A toy robot's hollow head is split through the ears. This is the rear half. Datum: x from the middle along the ear axis, y up, z back from the seam (mm).

- Front half: two 4.2 bosses at x ±9.5, y -5.8 stand 0.8 past the seam and take 2 x 6 tapping screws from behind.
- Neck: turns in the torso's deck, y -14.0 to -17.3, bore 10.2. The deck's top 2 mm is a 12.3 gland for an O-ring 9.5 x 1.5. Ribs below start 7.9 from the centre. Four 0.8 wires pass through.
- Helmet: rings of 7.6 bore, between x 15.2 and 17.8 on each side. Its rib, 3.4 wide, must stop with its lower corner at y 9.2, z 12.4, and swing 70° forward from there. No gap may admit a 5 mm rod.
- Light board: its rear face at z 3, screw holes at x ±7.2, y 3.5.
- Load: 67 N sideways at the crown, y 15.
- 100,000 a year.

The half carries half of every joint of the head, so all of them must leave one mould without slides. I mould it in ABS, 1.3 mm thick, pulled straight back from the seam. Shoulders that lie in the seam are coned by 2° for release.

The neck is a 10 mm journal with a 7 mm bore for the wires and a 15 mm flange under the deck. With both halves closed, 67 N at the crown gives 67 x 33 / 75 = 29 MPa, below the 45 of ABS.

The ears are 7.4 mm journals on bases whose faces stand at x 15.4, so the helmet's rings are pressed apart by 0.2 mm each and rub. The helmet's rib runs in a track 4.0 to 4.3 mm wide, too narrow for the rod. The track has a floor, which keeps the head closed, and ends on a small nib that stops the raised helmet.

Two tubes take the front's bosses in sockets 0.8 deep, which locate the halves. Two bosses with 1.6 mm pilots carry the light board.

CAD program (CadQuery, mm):

```python
"""Head back. It is drawn with Z back from the seam, then mirrored: in the result Z points forward, and the part lies below z = 0."""

import math
import cadquery as cq

WALL = 1.5  # face, flanges, floors and bearing walls
SHELL = 1.3  # wall of the body and limb shells
DRAFT = 1  # degrees on faces along the pull
CORE_DRAFT = 0.6  # degrees on bosses and ribs
SKIN_DRAFT = 1.5  # degrees at the rim of a sculpted shell
FACE_DRAFT = 2  # degrees of cone on the shoulders of pegs that lie in the parting
SKIRT = 0.5  # bodies run this far past the parting
TALL = 26  # higher than any shell
PLAY = 0.2  # running clearance
GLAND_W = 2
SEAT_L = GLAND_W + SHELL  # gland and bearing together
PILOT_D, CLEAR_D = 1.6, 2.2
BOSS_D, TUBE_D, WELL_D, SOCKET_DEPTH = 4.2, 6.4, 4.4, 0.8
EAR_Y = 76.3


def dome(row, depth):
    """Rows that close a body over `depth` beyond `row`, in rising order."""
    y, half, high, n = row
    return [(y + depth * math.sqrt(1 - f * f), half * f, high * f, n) for f in (0.8, 0.6, 0.4, 0.2)]


DECK_Y = 62.3
CHIN_Y = -9.3
# rows of y, half width, height and fullness
HEAD_ROWS = ((CHIN_Y, 12.9, 12.6, 2.2), (-4, 13.6, 15.5, 2.1), (1, 14, 16.2, 2.1), (6, 13.6, 14.9, 2.1), (10.5, 11.6, 11.9, 2.1))
HEAD = (*HEAD_ROWS, *dome((8.5, 12.8, 13.3, 2.1), 7.2))
CROWN_Y = 15  # a small flat under the helmet
GUSSET_Y, GUSSET_Z, GUSSET_W, NIB_Y, NIB_Z = 9.2, 12.4, 3.4, 6.8, 15.6  # a rib in the helmet runs in a shallow, closed track, from a nib behind to the crest
TRACK_R, TRACK_W = math.hypot(GUSSET_Y, GUSSET_Z) - 0.3, GUSSET_W + 0.6  # too narrow for a 5 mm probe
NECK_D, NECK_JOURNAL_D, NECK_FLANGE_D, NECK_FLANGE_T, NECK_BORE_D = 17, 10, 15, 2, 7
EAR_BASE_D, EAR_BASE_X, EAR_D, EAR_X = 12.4, 15.4, 7.6, 18.1
HEAD_SCREWS = ((9.5, -5.8, -SOCKET_DEPTH), (-9.5, -5.8, -SOCKET_DEPTH))
LIGHT_Y = 3.5
LIGHT_Z = 3
LIGHT_SCREW_X = 7.2
LIGHT_SCREWS = ((LIGHT_SCREW_X, LIGHT_Y, LIGHT_Z), (-LIGHT_SCREW_X, LIGHT_Y, LIGHT_Z))
X, Y, UP, DOWN = (1, 0, 0), (0, 1, 0), (0, 0, 1), (0, 0, -1)


def slope(degrees):
    return math.tan(math.radians(degrees))


def span(values, value):
    """The index of the upper end of the step in rising values that holds `value`."""
    return min(max(sum(v <= value for v in values), 1), len(values) - 1)


def section(y, half, high, n, lean, shear, skirt):
    """A superelliptic arch from rim to rim, which runs on under the parting. shear drafts an end face."""
    lean = min(lean, 0.5 * half / high)
    fine = [(half + lean * skirt, -skirt)]
    for k in range(201):
        c, s = math.cos(k * math.pi / 200), math.sin(k * math.pi / 200)
        c, z = math.copysign(abs(c) ** (2 / n), c), high * abs(s) ** (2 / n)
        fine.append(((half - lean * z) * c, z))
    fine.append((-half - lean * skirt, -skirt))
    run = [0]
    for p, q in zip(fine, fine[1:]):
        run.append(run[-1] + math.dist(p, q))
    points = []
    for k in range(17):
        i = span(run, run[-1] * k / 16)
        t = (run[-1] * k / 16 - run[i - 1]) / (run[i] - run[i - 1])
        x, z = (p + (q - p) * t for p, q in zip(fine[i - 1], fine[i]))
        points.append(cq.Vector(x, y + shear * z, z))
    ways = [cq.Vector(-lean, shear * way, way).normalized() * (run[-1] / 16) for way in (1, -1)]
    arch = cq.Edge.makeSpline(points, tangents=ways, parameters=list(range(17)), scale=False)
    return cq.Wire.assembleEdges([arch, cq.Edge.makeLine(points[-1], points[0])])


def even(rows, step):
    """Rows at even steps, on curves through the given ones that never overshoot them."""
    steps = [math.hypot(b[0] - a[0], max(abs(v - u) for u, v in zip(a[1:3], b[1:3]))) for a, b in zip(rows, rows[1:])]
    rates = [[(v - u) / h for u, v in zip(a, b)] for a, b, h in zip(rows, rows[1:], steps)]
    slopes = [rates[0], *([2 * p * q / (p + q) if p * q > 0 else 0 for p, q in zip(a, b)] for a, b in zip(rates, rates[1:])), rates[-1]]
    out, count = [], max(round(sum(steps) / step), 8)
    for i in range(count + 1):
        s, k = i * sum(steps) / count, 0
        while k < len(steps) - 1 and s > steps[k]:
            s, k = s - steps[k], k + 1
        t, h = s / steps[k], steps[k]
        out.append(tuple((1 + 2 * t) * (1 - t) ** 2 * a + t * (1 - t) ** 2 * h * p + t * t * (3 - 2 * t) * b + t * t * (t - 1) * h * q for a, b, p, q in zip(rows[k], rows[k + 1], slopes[k], slopes[k + 1])))
    return out


def inset(rows, wall):
    """The rows of the surface that lies `wall` inside: a ball rolled along both rims and the crown."""
    fine = even(rows, 0.3)
    ys = [r[0] for r in fine]
    y0, y1 = ys[0] + wall, ys[-1] - wall

    def at(y):
        i = span(ys, y)
        t = min(max((y - ys[i - 1]) / (ys[i] - ys[i - 1]), 0), 1)
        return [p + (q - p) * t for p, q in zip(fine[i - 1], fine[i])]

    out = []
    for k in range(61):
        y = y0 + (y1 - y0) * (1 - math.cos(k * math.pi / 60)) / 2
        ball = [(y + wall * math.sin(math.radians(a)), wall * math.cos(math.radians(a))) for a in range(-90, 91, 3)]
        near = [(at(v), d) for v, d in ball if ys[0] - 1e-6 <= v <= ys[-1] + 1e-6]
        row = (y, min(r[1] - d for r, d in near), min(r[2] - d for r, d in near), at(y)[3])
        if row[1] > 1 and row[2] > 1:
            out.append(row)
    return out


def body(rows, wall=0):
    """One half of a sculpted body, with draft on its rim and on both ends; with `wall`, the room inside it."""
    rows = even(inset(rows, wall) if wall else rows, 2.2)
    wires = []
    for k, row in enumerate(rows):
        p, q = rows[max(k - 1, 0)], rows[min(k + 1, len(rows) - 1)]
        steep = min(math.dist(p[:2], q[:2]) / abs(q[0] - p[0]), 4)
        wires.append(section(*row, slope(SKIN_DRAFT) * steep, slope(DRAFT) * (1 - 2 * k / (len(rows) - 1)), 2 * SKIRT))
    return cq.Workplane(obj=cq.Solid.makeLoft(wires)).cut(parting(-SKIRT))


def prism(x0, x1, y0, y1, z0, z1, draft=DRAFT):
    """A rectangle drawn from z0 to z1 that narrows by `draft` on the way (widens, if negative)."""
    width, length, high = x1 - x0, y1 - y0, z1 - z0
    base = cq.Workplane("XY", origin=((x0 + x1) / 2, (y0 + y1) / 2, z0)).rect(width, length)
    if not draft:
        return base.extrude(high)
    less = 2 * high * slope(draft)
    return base.workplane(offset=high).rect(width - less, length - less).loft(ruled=True)


def turned(origin, direction, *profile):
    """A body of revolution about an axis from (place along it, diameter) corners. If it lies in the parting, its shoulders are coned for draft."""
    lying = direction in (X, Y)
    corners = [list(corner) for corner in ((profile[0][0], 0), *profile, (profile[-1][0], 0))]
    for a, b in zip(corners, corners[1:]):
        if lying and a[0] == b[0]:
            lean = (b[1] - a[1]) / 2 * slope(FACE_DRAFT)
            if min(a[1], b[1]):
                max(a, b, key=lambda corner: corner[1])[0] += lean
            else:
                min(a, b, key=lambda corner: corner[1])[0] -= lean
    along, out = cq.Vector(direction), cq.Vector(DOWN if lying else X)
    plane = cq.Plane(origin=origin, xDir=along, normal=along.cross(out))
    return cq.Workplane(plane).polyline([(s, d / 2) for s, d in corners]).close().revolve(360, (0, 0), (1, 0))


def cone(x, y, d, z0, z1, draft):
    """A round post of diameter d at z0 that narrows by `draft` toward z1 (widens, if negative)."""
    return turned((x, y, z0), UP, (0, d), (z1 - z0, d - 2 * (z1 - z0) * slope(draft)))


def pair(shape):
    """A feature and its twin on the other side."""
    return shape.mirror("YZ", union=True)


def parting(z=0):
    """All that lies on the other half's side of the parting plane."""
    return prism(-70, 70, -70, 100, z - 30, z, 0)


def stock(x0, x1, y0, y1):
    """The stock under the parting from which pins, bosses and tubes reach into the other half."""
    return prism(x0, x1, y0, y1, -12, -SKIRT / 2, 0)


def boss(x, y, end, hole_d):
    """A boss whose hole has a lead-in and is cored down to the wall."""
    deep = TALL - end + 1
    hole = turned((x, y, end), UP, (-0.2, hole_d + 0.9), (0.3, hole_d), (deep, hole_d - 2 * deep * slope(CORE_DRAFT)))
    return cone(x, y, BOSS_D, end, TALL, -CORE_DRAFT).cut(hole)


def tube(x, y, end):
    """The post that meets the other half's boss."""
    return cone(x, y, TUBE_D, -end - SOCKET_DEPTH, TALL, -CORE_DRAFT)


def socket(x, y, end):
    """Each tube takes its boss in a socket with a lead-in, which locates the halves."""
    return turned((x, y, -end), DOWN, (0, BOSS_D + PLAY), (SOCKET_DEPTH - 0.3, BOSS_D + PLAY), (SOCKET_DEPTH + 0.1, BOSS_D + PLAY + 0.4))


def well(x, y, end):
    """Counterbore down a tube, for the screw's head."""
    return turned((x, y, -end), UP, (-0.1, CLEAR_D), (WALL, CLEAR_D), (WALL, WELL_D), (TALL + 10, WELL_D + 2 * (TALL + 10 - WALL) * slope(CORE_DRAFT)))


NECK_SHOULDER = DECK_Y - EAR_Y + 0.25
NECK_FLANGE_Y = DECK_Y - EAR_Y - SEAT_L - 0.3


def crown_track(wall=0):
    """The gusset's track down the back of the head."""
    band = prism(-TRACK_W / 2 - wall, TRACK_W / 2 + wall, GUSSET_Y + 0.1 - wall, TALL, -1, TALL, -CORE_DRAFT)
    return band.cut(turned((0, 0, 0), X, (-TALL, 2 * (TRACK_R - wall)), (TALL, 2 * (TRACK_R - wall))))


def over_crown(by=0):
    return prism(-20, 20, CROWN_Y - by, TALL, -1, TALL, -DRAFT)


def head_skin():
    end = NECK_FLANGE_Y - NECK_FLANGE_T
    neck = turned((0, 0, 0), Y, (end, NECK_FLANGE_D - 1.6), (end + 0.8, NECK_FLANGE_D), (NECK_FLANGE_Y, NECK_FLANGE_D), (NECK_FLANGE_Y, NECK_JOURNAL_D), (NECK_SHOULDER, NECK_JOURNAL_D),
                  (NECK_SHOULDER, NECK_D), (CHIN_Y + 1, NECK_D))
    ear = turned((0, 0, 0), X, (12, EAR_BASE_D), (EAR_BASE_X, EAR_BASE_D), (EAR_BASE_X, EAR_D - PLAY), (EAR_X - 0.4, EAR_D - PLAY), (EAR_X, EAR_D - 1.2))
    skin = (
        body(HEAD)
        .cut(over_crown())
        .union(prism(-TRACK_W / 2, TRACK_W / 2, NIB_Y, GUSSET_Y + 0.3, GUSSET_Z - 3, NIB_Z, CORE_DRAFT))  # the raised helmet's stop
        .cut(crown_track())
        .union(neck)
        .union(pair(ear))
        .union(stock(-13.5, 13.5, -9.4, -2))
    )
    for screw in HEAD_SCREWS:
        skin = skin.cut(well(*screw))
    return skin


def head_room():
    """The inside of a head half, with the bosses of the light board."""
    neck = turned((0, 0, 0), Y, (NECK_FLANGE_Y - NECK_FLANGE_T - 1, NECK_BORE_D), (NECK_SHOULDER + WALL, NECK_BORE_D), (NECK_SHOULDER + WALL, NECK_D - 2 * WALL), (CHIN_Y + 3, NECK_D - 2 * WALL))
    ear = turned((0, 0, 0), X, (10.5, EAR_BASE_D - 2 * WALL), (EAR_BASE_X - WALL, EAR_BASE_D - 2 * WALL), (EAR_BASE_X - WALL, EAR_D - 2 * WALL), (EAR_X - WALL, EAR_D - 2 * WALL))
    room = (
        body(HEAD, SHELL)
        .cut(over_crown(WALL))
        .cut(crown_track(SHELL))
        .union(neck)
        .union(pair(ear))
        .union(parting())
    )
    for screw in HEAD_SCREWS:
        room = room.cut(tube(*screw)).union(socket(*screw))
    for screw in LIGHT_SCREWS:
        room = room.cut(boss(*screw, PILOT_D))
    return room


result = head_skin().cut(head_room()).mirror("XY")
```
